In a gripper, an air piston's rod moves along the axis and three jaws move across it. This part links the rod to one jaw. Positions are from its pivot pin at mid-stroke.

- Pin: hardened, 3 mm, up to 3.008 mm across.
- Rod: a groove 4.06 mm wide, centred 12 mm inward, moving 2.4 mm up and down from there. The groove's floor is 14.25 mm inward.
- Jaw: a pocket 4.1 mm wide, open below, centred 10 mm above, moving 2 mm in and out. Its roof is at 12.3 mm.
- Slot in the housing: 3.2 mm wide, floor 3.7 mm below the pin; a plastic ring closes it 4.6 mm outward, and the ring's key reaches in to 3.9 mm outward, from 7.2 to 8.6 mm above the pin.
- Loads at 8 bar: 214 N from the rod, 257 N at the jaw.
- Four cycles a second, greased once.
- It should be impossible to fit the wrong way round.
- 9,000 a year.

Two square arms of 12 and 10 mm end in round heads 4 mm across, which roll and slide in groove and pocket as the lever swings. The jaw's head bears 257 N over 3 mm, about 1,250 MPa of contact pressure. That needs a hard surface on a tough core: 16MnCr5, case-hardened, polished and blackened.

Bore and outline are milled from flat bar in one set-up, so the arm lengths do not depend on re-clamping. Faces and bore are ground after hardening. The plate is 3 mm thick for the 3.2 mm slot, and the bore is 3.03 mm.

The arms taper from the hub to 2.2 mm at the heads, with 2.5 mm fillets. The rod's arm is most stressed 6.5 mm from its head: 6 × 214 × 6.5/(3 × 4.46²) = 140 MPa.

The hub, of 3.3 mm radius, is centred 1 mm outward of the pin. Turned over, that offset points down, the hub strikes the slot's floor by 0.6 mm, and the pin cannot enter.

CAD program (FreeCAD, mm):

```python
"""Lever. Flat on xy about its pivot, at mid-stroke: the rod's arm along -x, the jaw's along +y."""

import math

import FreeCAD as App
import Part
from FreeCAD import Vector

ROD_ARM = 12
JAW_ARM = 10
LEVER_T, LEVER_HUB_R, LEVER_HEAD_D, LEVER_BORE_D = 3, 3.3, 4, 3.03
LEVER_HEADS = ((0, JAW_ARM), (-ROD_ARM, 0))
LEVER_END_W, LEVER_FILLET = 2.2, 2.5  # an arm tapers to this width at its head's centre
HUB_SHIFT = 1  # outward from the pivot: the hub of a lever turned over strikes the slot's floor, and the pin won't enter

hub = Vector(HUB_SHIFT, 0, 0)


def lever_taper(head_x, head_y):
    """The points of an arm, counterclockwise, whose sides touch the hub: hub, neck, tip, neck, hub."""
    length = math.hypot(head_x - HUB_SHIFT, head_y)
    end_r = LEVER_END_W / 2
    head_r = LEVER_HEAD_D / 2
    lean = math.asin((LEVER_HUB_R - end_r) / length)
    x, y = math.sin(lean), math.cos(lean)
    back = math.sqrt(head_r**2 - end_r**2)  # along the side, from beside the head's centre to the neck
    neck_x, neck_y = length + end_r * x - back * y, end_r * y + back * x
    points = [
        Vector(LEVER_HUB_R * x, -LEVER_HUB_R * y, 0),
        Vector(neck_x, -neck_y, 0),
        Vector(length + head_r, 0, 0),
        Vector(neck_x, neck_y, 0),
        Vector(LEVER_HUB_R * x, LEVER_HUB_R * y, 0),
    ]
    angle = math.degrees(math.atan2(head_y, head_x - HUB_SHIFT))
    place = App.Placement(hub, App.Rotation(Vector(0, 0, 1), angle))
    return [place.multVec(p) for p in points]


jaw = lever_taper(*LEVER_HEADS[0])
rod = lever_taper(*LEVER_HEADS[1])

# The arms' inner sides meet outside the hub
u, v = jaw[4] - hub, rod[0] - hub
corner = hub + (u + v) * (LEVER_HUB_R**2 / (LEVER_HUB_R**2 + u.dot(v)))
hub_back = hub + Vector(math.cos(math.pi / 4), -math.sin(math.pi / 4), 0) * LEVER_HUB_R

outline = Part.Wire([
    Part.makeLine(jaw[0], jaw[1]),
    Part.Arc(jaw[1], jaw[2], jaw[3]).toShape(),
    Part.makeLine(jaw[3], corner),
    Part.makeLine(corner, rod[1]),
    Part.Arc(rod[1], rod[2], rod[3]).toShape(),
    Part.makeLine(rod[3], rod[4]),
    Part.Arc(rod[4], hub_back, jaw[0]).toShape(),
])
lever = Part.Face(outline).extrude(Vector(0, 0, LEVER_T))

# Upright edges at the necks and between the arms
edges = [
    e for e in lever.Edges
    if abs(e.CenterOfMass.z - LEVER_T / 2) < 0.01
    and math.hypot(e.CenterOfMass.x - HUB_SHIFT, e.CenterOfMass.y) > LEVER_HUB_R + 0.1
]
lever = lever.makeFillet(LEVER_FILLET, edges)
lever = lever.cut(Part.makeCylinder(LEVER_BORE_D / 2, LEVER_T + 2, Vector(0, 0, -1)))

result = lever
Part.show(result)
```
